Please design the holder for the LED board behind a robot's rear light panel.

The board is 160 wide and 80 high and stands upright, facing the rear. It sits on four M3 standoffs on a 150 by 70 pattern; these are 10 long and press into 4.2 mm holes, flush with the far side. From the deck below, take two M4 threads, 120 apart, as the datum. The board's back lies 25 mm behind their line, and its middle is 52 mm above the deck's upper face, centred between them.

A computer starts 18 mm ahead of the screws. Above the deck there are about 200 mm. The load is only the board's own weight, shaken as the robot crosses door sills. One per robot, 300 a year.

With so little load, the bracket only has to put the board in its place. One bend in 2 mm 5052 does it, laser-cut, with no finish needed inside the body.

The upright leg's rear face stands 17 mm behind the screws, so the 8 mm of standoff that project from the sheet bring the board to 25. The leg is 98 high and 170 wide, 5 mm more than the board at each side and 6 above it. Four 4.2 mm holes on the 150 by 70 pattern take the pressed standoffs.

The foot runs 28 mm forward and ends 11 mm past the screws, which leaves 7 mm to the computer. Its two 4.5 mm holes are 120 apart. Such a wide foot also keeps the tall leg from rocking sideways.

The model, in CadQuery:

```python
"""Rear light bracket, in the robot's coordinates: x points forward, y left, and z up from the floor.

The deck's upper face lies at z = 455, its two M4 threads at x = -188, y = -60 and 60.
"""

import cadquery as cq

REAR_PANEL = (268, 138, 499)
THIN = 2
FLANGE = 28
COMPUTER_DECK = 455
GLOW = (160, 80)
BOARD_INSET = 5
CLEAR = {3: 3.4, 4: 4.5, 5: 5.5, 6: 6.6, 8: 9}
STANDOFF_D = 4.2

REAR_GLOW_X = -205

# Bent sheet, with an inside radius of THIN
bracket = (
    cq.Workplane("XZ", origin=(REAR_GLOW_X, 0, COMPUTER_DECK))
    .polyline([(0, 98), (0, 0), (FLANGE, 0), (FLANGE, THIN), (THIN, THIN), (THIN, 98)])
    .close()
    .extrude(85, both=True)
    .edges(cq.selectors.NearestToPointSelector((REAR_GLOW_X, 0, COMPUTER_DECK)))
    .fillet(2 * THIN)
    .edges(cq.selectors.NearestToPointSelector((REAR_GLOW_X + THIN, 0, COMPUTER_DECK + THIN)))
    .fillet(THIN)
)

# Screw holes in the foot
bracket = (
    bracket.copyWorkplane(cq.Workplane("XY", origin=(REAR_GLOW_X + 17, 0, COMPUTER_DECK + THIN)))
    .pushPoints([(0, -60), (0, 60)])
    .hole(CLEAR[4], THIN)
)

# Standoff holes for the light board
bracket = (
    bracket.copyWorkplane(cq.Workplane("YZ", origin=(REAR_GLOW_X, 0, REAR_PANEL[2] + 8)))
    .rarray(GLOW[0] - 2 * BOARD_INSET, GLOW[1] - 2 * BOARD_INSET, 2, 2)
    .circle(STANDOFF_D / 2)
    .cutBlind(THIN)
)

result = bracket
```
